Design the main body of a closed 2 kW servo motor, 3,000 a year. It carries stator and front bearing and bolts to a robot joint. Distances run back from the mounting face; x, y from the shaft axis, y up.

- Joint: pilot 110 h7, 4 high; 130 square; M10 bolts in 12 mm holes on a 110 square, driven from behind; M6 jacking screws at (-60, 46), (60, -46).
- Oil seal 47 x 7, from -4.
- Bearing 62 x 16, from 6; its 86 mm clamp ring takes four M3 on a 73 circle, the first at 45°.
- Steel core, ground 112.16 h6, 35 to 105; winding 106 across from 25.
- Rear housing at 126: spigot 113 x 6, M4 at (34.5, 56.5) and its quarter turns, 3 mm dowel (55.5, 33.5).
- Connector seat 61.5 up: M3 at x ±27.5, 95.5 and 119.5; leads within x ±9 at 118; M4 earth screw x 8, at 100.

Loads: 24 N m on the core, 1.3 kN on the bearing, 105 °C. IP65.

The core must stay tight in a hot body, and the bolts need a straight path from behind. I cast the frame in A356 in a gravity die, so that it can be heat-treated to T6, then turn it from both ends and paint it.

The bore is 112 H7, shrunk on the core. At 105 °C about 0.01 mm of the least interference remains, which still holds over 100 N m. A ledge at 35 mm stops the core.

The body is 125 mm wide at the flange, with 0.5° draft. Its corners are channels that leave 14.5 mm from bolt axis to flank.

The front wall is cored to 6 mm. Eight ribs, 5.6 mm thick at the crest and 6.8 mm at the wall, tie the 72 mm bearing neck to it, so the radial load does not rest on the thin wall alone. The neck ends 0.1 mm short of the bearing, so the clamp ring presses on the bearing first. The connector seat is milled level, with a 22 x 10 mm window for the leads.

CAD program (FreeCAD, mm):

```python
"""Frame."""

from math import cos, radians, sin, sqrt, tan

import FreeCAD as App
import Part
from FreeCAD import Vector

FLANGE, FLANGE_T, FLANGE_R = 130, 12, 13
BOLT_SQUARE, BOLT_HOLE = 110, 12
JACK_HOLES = [(-60, 46), (60, -46)]  # M6
PILOT_D, PILOT_H = 110, 4  # pilot 110 h7 for the gearbox
FRAME_L, FRAME_HALF, FRAME_FLAT = 126, 62.5, 40.5
CHANNEL_R, RIDGE_R, BLEND_R = 10, 3, 2
DRAFT, CORE_DRAFT, LEAD_IN = 0.5, 3, 0.5
DISH_IN, DISH_OUT, DISH_AT, WALL_AT = 56, 100, 1, 7  # cored front wall
ROOM_D, NECK_D, RIB_T, RIB_AT = 107, 72, 5, 18  # bearing neck and its ribs
SEAL_D, SEAL_W, SEAL_STOP_D, RELIEF_D = 47, 7, 43, 55  # DIN 3760 seal 30 x 47 x 7
SPIGOT_D = 113
SPIGOT_L = 6
SEAT_UP, SEAT_AT = 61.5, 89
WINDOW_W, WINDOW_L, WINDOW_R, WINDOW_AT = 22, 10, 3.5, 116  # way for the leads
TIE_HOLES = [(-56.5, 34.5), (-34.5, -56.5), (56.5, -34.5), (34.5, 56.5)]
FRAME_DOWEL = (55.5, 33.5)
DOWEL_D = 3
EARTH_X = 8
EARTH_AT = 100
FRONT_D = 62
FRONT_W = 16
FRONT_AT = 6
RETAINER_D = 86
RETAINER_PCD = 73
RETAINER_AT = FRONT_AT + FRONT_W
NECK_AT = RETAINER_AT - 0.1  # the outer ring stands proud, so that the retainer clamps it
STATOR_D = 112
STACK_AT = 35
BLOCK_AT = 107.5
BLOCK_HOLES = [(x, y) for x in (-27.5, 27.5) for y in (-12, 12)]
PITCH = {2: 0.4, 2.5: 0.45, 3: 0.5, 4: 0.7, 6: 1, 8: 1.25}
RETAINER_THREAD = 8
TIE_THREAD = 11
BLOCK_THREAD = 6.5
DOWEL_DEEP = 6
ORIGIN = Vector(0, 0, 0)
BACK, FRONT, INWARD = Vector(0, 0, 1), Vector(0, 0, -1), Vector(0, -1, 0)


def polar(r, angle, across=0):
    """The point at radius r and that angle, moved sideways by across."""
    a = radians(angle)
    return (r * cos(a) - across * sin(a), r * sin(a) + across * cos(a))


def bolt_circle(d, count, start=0):
    return [polar(d / 2, start + 360 * k / count) for k in range(count)]


RETAINER_HOLES = bolt_circle(RETAINER_PCD, 4, 45)


def toward(start, point, distance):
    """The point so far from start on the way to the other point."""
    return start + (point - start).normalize() * distance


def line(start, end):
    return Part.LineSegment(start, end).toShape()


def arc(centre, start, end):
    """The shorter arc about that centre."""
    middle = toward(centre, (start + end) * 0.5, (start - centre).Length)
    return Part.Arc(start, middle, end).toShape()


def rounded(corners, z=0):
    """The closed outline through right-angled corners (x, y, radius)."""
    arcs = []
    for k, (x, y, r) in enumerate(corners):
        corner = Vector(x, y, z)
        before = Vector(*corners[k - 1][:2], z)
        after = Vector(*corners[(k + 1) % len(corners)][:2], z)
        start, end = toward(corner, before, r), toward(corner, after, r)
        arcs.append((start + end - corner, start, end))
    edges = []
    for k, (centre, start, end) in enumerate(arcs):
        edges.append(arc(centre, start, end))
        edges.append(line(end, arcs[(k + 1) % len(arcs)][1]))
    return Part.Wire(edges)


def turned(points):
    """The solid turned about z from its (diameter, z) outline."""
    outline = [Vector(d / 2, 0, z) for d, z in points]
    return Part.Face(Part.makePolygon(outline + outline[:1])).revolve(ORIGIN, BACK, 360)


def drilled(points, direction, d, depth):
    return [Part.makeCylinder(d / 2, depth, point, direction) for point in points]


def tap_drill(d):
    return round(d - PITCH[d], 2)


def tapped(points, direction, d, depth):
    """Blind threads from those points; the tap drill goes two pitches deeper."""
    threads = drilled(points, direction, d, depth)
    drills = drilled(points, direction, tap_drill(d), depth + 2 * PITCH[d])
    return [thread.fuse(drill).removeSplitter() for thread, drill in zip(threads, drills)]


def flange_outline(inset, z):
    half, r = FLANGE / 2 - inset, FLANGE_R - inset
    return rounded([(half, -half, r), (half, half, r), (-half, half, r), (-half, -half, r)], z)


def body_outline(inset, z):
    """The square body with a channel at each corner, through which a key reaches the flange bolts."""
    half, flat = FRAME_HALF - inset, FRAME_FLAT - inset
    quarter = [(half, flat, RIDGE_R - inset), (flat, flat, CHANNEL_R + inset), (flat, half, RIDGE_R - inset)]
    corners = []
    for _ in range(4):
        corners += quarter
        quarter = [(-y, x, r) for x, y, r in quarter]
    return rounded(corners, z)


def frame_outside(length=FRAME_L):
    """Flange and body as the die forms them."""
    flange_inset = FLANGE_T * tan(radians(2 * DRAFT))
    body_inset = (length - FLANGE_T) * tan(radians(DRAFT))
    flange = Part.makeLoft([flange_outline(0, 0), flange_outline(flange_inset, FLANGE_T)], True, True)
    body = Part.makeLoft([body_outline(0, FLANGE_T), body_outline(body_inset, length)], True, True)
    outside = flange.fuse(body).removeSplitter()
    body_foot = [e for e in outside.Edges
                 if all(abs(v.Z - FLANGE_T) < 0.01 and max(abs(v.X), abs(v.Y)) < FRAME_HALF + 0.1 for v in e.Vertexes)]
    return outside.makeFillet(BLEND_R, body_foot)


def pocket_outline(inset, z):
    """The hollow between the rib at 0 degrees and the one at 45, which carries a retainer screw."""
    corner_r, boss_r = 2.8, 4.5
    pitch_r = RETAINER_PCD / 2
    axis = Vector(0, 0, z)
    boss = Vector(*polar(pitch_r, 45), z)

    # Centres of the corner radii
    side = RIB_T / 2 + corner_r
    by_neck = NECK_D / 2 + corner_r
    by_room = ROOM_D / 2 - 1 - corner_r
    by_boss = boss_r + corner_r
    along = (by_neck**2 - by_boss**2 + pitch_r**2) / (2 * pitch_r)
    a = Vector(sqrt(by_neck**2 - side**2), side, z)
    b = Vector(sqrt(by_room**2 - side**2), side, z)
    c = Vector(*polar(b.x, 45, -side), z)
    d = Vector(*polar(pitch_r + sqrt(by_boss**2 - side**2), 45, -side), z)
    e = Vector(*polar(along, 45, -sqrt(by_neck**2 - along**2)), z)

    r = corner_r - inset
    neck_r, room_r, boss_r = NECK_D / 2 + inset, ROOM_D / 2 - 1 - inset, boss_r + inset
    to_first_rib = Vector(0, -r, 0)
    to_second_rib = Vector(*polar(0, 45, r), 0)
    a1, a2 = toward(axis, a, neck_r), a + to_first_rib
    b1, b2 = b + to_first_rib, toward(axis, b, room_r)
    c1, c2 = toward(axis, c, room_r), c + to_second_rib
    d1, d2 = d + to_second_rib, toward(boss, d, boss_r)
    e1, e2 = toward(boss, e, boss_r), toward(axis, e, neck_r)
    return Part.Wire([
        arc(a, a1, a2), line(a2, b1), arc(b, b1, b2), arc(axis, b2, c1), arc(c, c1, c2),
        line(c2, d1), arc(d, d1, d2), arc(boss, d2, e1), arc(e, e1, e2), arc(axis, e2, a1),
    ])


def frame_pockets():
    """The hollows between the ribs that tie the bearing neck to the wall"""
    top = RETAINER_AT + 2
    inset = (top - WALL_AT) * tan(radians(CORE_DRAFT))
    pocket = Part.makeLoft([pocket_outline(0, top), pocket_outline(inset, WALL_AT)], True, True)
    floor = [e for e in pocket.Edges if all(abs(v.Z - WALL_AT) < 0.01 for v in e.Vertexes)]
    pocket = pocket.makeFillet(1.5, floor)
    pair = [pocket, pocket.mirror(ORIGIN, Vector(0, 1, 0))]
    return [p.rotated(ORIGIN, BACK, 90 * k) for k in range(4) for p in pair]


FRAME_DISH = [(DISH_IN - 2, -PILOT_H - 2), (DISH_OUT + 2, -PILOT_H - 2), (DISH_OUT, DISH_AT - 1), (DISH_OUT - 2, DISH_AT),
              (DISH_IN + 2, DISH_AT), (DISH_IN, DISH_AT - 1)]
FRAME_ROOM = [(RETAINER_D - 4, RETAINER_AT + 2), (RETAINER_D + 4, RIB_AT), (ROOM_D - 1, RIB_AT), (ROOM_D, STACK_AT + 2),
              (RETAINER_D - 4, STACK_AT + 2)]
SEAL_BORE = [(SEAL_D + 1, -PILOT_H), (SEAL_D, 1 - PILOT_H), (SEAL_D, SEAL_W - PILOT_H), (SEAL_STOP_D, SEAL_W - PILOT_H)]
FRAME_BORE = [(SPIGOT_D + 1, FRAME_L), (SPIGOT_D, FRAME_L - 1), (SPIGOT_D, FRAME_L - SPIGOT_L - 1), (STATOR_D, FRAME_L - SPIGOT_L - 2),
              (STATOR_D, STACK_AT), (RETAINER_D + 2, STACK_AT), (RETAINER_D + 2, NECK_AT), (FRONT_D + 1, NECK_AT),
              (FRONT_D, NECK_AT - LEAD_IN), (FRONT_D, FRONT_AT), (RELIEF_D, FRONT_AT), (RELIEF_D, FRONT_AT - 1), (SEAL_STOP_D, FRONT_AT - 1)]

pilot = Part.makeCylinder(PILOT_D / 2, PILOT_H, Vector(0, 0, -PILOT_H))
pilot = pilot.makeChamfer(LEAD_IN, [e for e in pilot.Edges if e.BoundBox.ZMax < -PILOT_H + 0.01])
frame = frame_outside().fuse(pilot).removeSplitter()
frame = frame.cut(turned(FRAME_DISH))
frame = frame.cut(turned(FRAME_ROOM))
for pocket in frame_pockets():
    frame = frame.cut(pocket)
frame = frame.cut(turned([(0, FRAME_L), *FRAME_BORE, *SEAL_BORE[::-1], (0, -PILOT_H)]))

bolts = [Vector(x, y, 0) for x in (-BOLT_SQUARE / 2, BOLT_SQUARE / 2) for y in (-BOLT_SQUARE / 2, BOLT_SQUARE / 2)]
holes = drilled(bolts, BACK, BOLT_HOLE, FLANGE_T + 1)
holes += drilled([Vector(x, y, 0) for x, y in JACK_HOLES], BACK, 6, FLANGE_T + 1)
holes += tapped([Vector(x, y, NECK_AT) for x, y in RETAINER_HOLES], FRONT, 3, RETAINER_THREAD)
holes += tapped([Vector(x, y, FRAME_L) for x, y in TIE_HOLES], FRONT, 4, TIE_THREAD)
holes += drilled([Vector(*FRAME_DOWEL, FRAME_L)], FRONT, DOWEL_D, DOWEL_DEEP)
for hole in holes:
    frame = frame.cut(hole)

# Level seat for the connector block, left bare of paint, with the window and the hole for the earth screw
frame = frame.cut(Part.makeBox(FLANGE, 2, FRAME_L - SEAT_AT, Vector(-FLANGE / 2, SEAT_UP, SEAT_AT)))
window = Part.makeBox(WINDOW_W, 8, WINDOW_L, Vector(-WINDOW_W / 2, SEAT_UP - 8, WINDOW_AT - WINDOW_L / 2))
window = window.makeFillet(WINDOW_R, [e for e in window.Edges if e.BoundBox.YLength > 7])
frame = frame.cut(window)
holes = tapped([Vector(x, SEAT_UP, BLOCK_AT - y) for x, y in BLOCK_HOLES], INWARD, 3, BLOCK_THREAD)
holes += drilled([Vector(EARTH_X, SEAT_UP, EARTH_AT)], INWARD, 4, 8)
for hole in holes:
    frame = frame.cut(hole)

result = frame
Part.show(result)
```
